- Holds a sensor magnet on the end of a motor shaft, facing an angle chip. Datum: the shaft's rear end.
- The steel shaft has a 4 mm reamed hole, 4.5 mm deep.
- The rear bearing's inner ring, 8 mm bore, reaches 1 mm past the datum; the holder must pass inside it.
- Magnet: 6 mm across, 2.5 mm thick, magnetised across its diameter, bonded in. Its outer face must lie 3.25 mm behind the datum, 1 mm from the chip.
- The field at the chip must not be drawn off into the shaft.
- Beyond the bearing there is a 14 mm hole all round.
- 2,940 rpm, no load but its own weight; 500 a year.

A steel holder would lead the magnet's field into the shaft. Brass does not, and it turns quickly from bar.

The stub is 4.03 mm across and 4 mm long, a press fit that needs no screw or glue on the shaft. The head is 7.8 mm across, so it enters the bearing's 8 mm bore with 0.1 mm a side. Its length of 3.25 mm sets the magnet's distance from the chip.

The pocket is 6.05 mm across and 2.5 mm deep. The magnet ends flush and has a thin film of adhesive round it. This leaves a wall of 0.88 mm and a floor of 0.75 mm, which keeps the magnet off the steel. The pocket is turned with the part held by its stub, so magnet and shaft share an axis.

The model, in CadQuery:

```python
"""Magnet holder. z = 0 is the magnet's outer face, with +z toward the motor; the shaft's rear end is at z = 3.25."""

import cadquery as cq

PLATE = 7  # flange, middle plate and rear plate
GEAR_HOUSING_L = 16
BODY_L = 58
SLIP = 0.03
GLUE = 0.05
STUB_D = 4
ROTOR_BEARING = (8, 22, 7, 12.5)  # 608: bore, outside, width, inner ring's outside
SENSOR_D, SENSOR_T, HOLDER_D, HOLDER_STUB_L = 6, 2.5, 7.8, 4
LUG_H = 5
X_GEAR_HOUSING = -PLATE - GEAR_HOUSING_L
X_MIDDLE = X_GEAR_HOUSING - PLATE
X_REAR = X_MIDDLE - BODY_L
X_CARRIER = X_REAR - PLATE
X_REAR_BEARING = X_REAR - ROTOR_BEARING[2]
X_HOLDER = X_REAR_BEARING + 1
X_BOARD = X_CARRIER - LUG_H
X_SENSOR = X_BOARD + 2.75  # 1 from the angle chip

HOLDER_L = X_HOLDER - X_SENSOR

result = (
    cq.Workplane("XY")
    .circle(HOLDER_D / 2)
    .extrude(HOLDER_L)
    .faces("<Z").edges().chamfer(0.2)
    .faces(">Z").workplane()
    .circle((STUB_D + SLIP) / 2)
    .extrude(HOLDER_STUB_L)
    .faces(">Z").edges().chamfer(0.4)
    .faces("<Z").workplane()
    .hole(SENSOR_D + GLUE, SENSOR_T)
)
```
